- Skeleton of a drone's camera ball. It carries three sensors in front and a processor behind, and turns about the pitch axis.
- Datum: ball centre; x along the pitch axis, y rearward, z up.
- Pitch motor's face at x -19.5: 12 mm pilot, 1 mm high, and four M2 threads on a 24 mm circle. The ball's leads come out of its shaft in a 3.4 mm tube, which ends at x -16.5.
- Far side: a 13 x 5 mm bearing from x 27.5 to 32.5, on a 6 mm stub.
- Sensors stand on a plane at y 3, with M2 threads at (x, z) = (9, -12.5), (23, -12.5), (3, 13), (15, 13), (-10, -8), (-10, -22).
- Processor screws, M2: (-8, 20), (0, -22). Cover screws, 2.2 mm: (0, ±33).
- A fixed 3 mm pin at y -14, x 27.5 to 35.5, must stop it just past 90° each way.
- Room: an 84 mm sphere, cut flat at x ±32, with 37 mm openings in these flat sides.
- Load: 0.25 kg at 3 g. 400 a year.

The load is only 7 N. What matters is that the sensors keep their aim to each other, and that motor and bearing stay in line. One piece of 6061, milled from solid, has no joints that could shift.

It is a web 2.5 mm thick, from y 3 to 5.5, with an upright at each end. At the motor, a 25 x 25 x 2.5 mm flange has a 12.05 mm pilot bore and four clearance holes. At the other end, a 17 mm square boss holds the bearing in a 12.995 mm seat, tight on its outer ring. A shallow relief behind keeps the inner ring free.

The web reaches z ±37 to take the cover screws, and tapers toward the bearing, so it fits the sphere. Its front face is also the stop: the pin, 14 mm from the axis, meets it 96° either way.

Sensor screws pass from behind, and the processor's two threads are in the web. An 8 mm hole lets the leads through.

The part in FreeCAD (millimetres):

```python
"""Camera frame."""

import math
import FreeCAD as App
import Part
from FreeCAD import Vector

CLEAR = {1.6: 1.8, 2: 2.2, 2.5: 2.7, 3: 3.4, 4: 4.5, 5: 5.5}
LEAD_IN = 0.3
JOINT_L = 16
CUP_CIRCLE = 24
CUP_PILOT = 12
BEARING_D = 13
BEARING_W = 5
BEARING_SEAT = BEARING_D - 0.005
PILOT_DEPTH = 1.2
PITCH_X = 35.5
BALL_SCREWS = [(0, 33), (0, -33)]
WEB_FROM, WEB_TO, FRAME_WALL, IDLER_X = 3, 5.5, 2.5, 27.5
ZOOM_AT = (16, -12.5)
THERMAL_AT = (9, 13)
RANGER_AT = (-10, -15)
SENSOR_SCREWS = [(x + dx, z + dz) for (x, z), step in ((ZOOM_AT, (7, 0)), (THERMAL_AT, (6, 0)), (RANGER_AT, (0, 7))) for dx, dz in (step, (-step[0], -step[1]))]
PROCESSOR_SCREWS = [(-8, 20), (0, -22)]

X_DIR = Vector(1, 0, 0)
Y_DIR = Vector(0, 1, 0)


def on_circle(d, count=4, start=45):
    return [(d / 2 * math.cos(a), d / 2 * math.sin(a)) for a in (math.radians(start + 360 * k / count) for k in range(count))]


def round_corners(shape, radius, direction):
    """Fillet the edges that run along the direction."""
    edges = [e for e in shape.Edges if e.tangentAt(e.FirstParameter).cross(direction).Length < 1e-6]
    return shape.makeFillet(radius, edges)


def square_block(size, radius, x0, x1):
    """A square block around the x axis, with rounded corners."""
    block = Part.makeBox(x1 - x0, size, size, Vector(x0, -size / 2, -size / 2))
    return round_corners(block, radius, X_DIR)


def bore_x(d, x0, x1, spots=((0, 0),)):
    """Bores along x at (y, z) spots."""
    return [Part.makeCylinder(d / 2, x1 - x0, Vector(x0, y, z), X_DIR) for y, z in spots]


def bore_y(d, y0, y1, spots):
    """Bores along y at (x, z) spots."""
    return [Part.makeCylinder(d / 2, y1 - y0, Vector(x, y0, z), Y_DIR) for x, z in spots]


FRAME_X, FRAME_FLANGE, FRAME_BOSS, FRAME_WAY, FRAME_WAY_D = JOINT_L - PITCH_X, 25, 17, (-7, 2), 8

boss = IDLER_X + BEARING_W
outline = [(FRAME_X, -27), (-6, -37), (6, -37), (26, -24), (boss, -FRAME_BOSS / 2), (boss, FRAME_BOSS / 2), (26, 22), (6, 37), (-6, 37), (FRAME_X, 27)]
profile = Part.makePolygon([Vector(x, WEB_FROM, z) for x, z in outline + outline[:1]])
web = Part.Face(profile).extrude(Vector(0, WEB_TO - WEB_FROM, 0))
web = round_corners(web, 2, Y_DIR)

frame = web.fuse(square_block(FRAME_FLANGE, 3, FRAME_X, FRAME_X + FRAME_WALL))
frame = frame.fuse(square_block(FRAME_BOSS, 3, IDLER_X - 1, boss)).removeSplitter()

bores = bore_x(CUP_PILOT + 0.05, FRAME_X, FRAME_X + PILOT_DEPTH)
bores += bore_x(5, FRAME_X, FRAME_X + FRAME_WALL)
bores += bore_x(CLEAR[2], FRAME_X, FRAME_X + FRAME_WALL, on_circle(CUP_CIRCLE))
bores += bore_x(BEARING_SEAT, IDLER_X, boss)
bores.append(Part.makeCone(BEARING_SEAT / 2, BEARING_SEAT / 2 + LEAD_IN, LEAD_IN, Vector(boss - LEAD_IN, 0, 0), X_DIR))
bores += bore_x(11, IDLER_X - 0.4, boss)
bores += bore_y(CLEAR[2], 0, 10, SENSOR_SCREWS)
bores += bore_y(2.4, 0, 10, BALL_SCREWS)
bores += bore_y(2, 0, 10, PROCESSOR_SCREWS)
bores += bore_y(FRAME_WAY_D, 0, 10, [FRAME_WAY])
for tool in bores:
    frame = frame.cut(tool)

result = frame.removeSplitter()
Part.show(result)
```
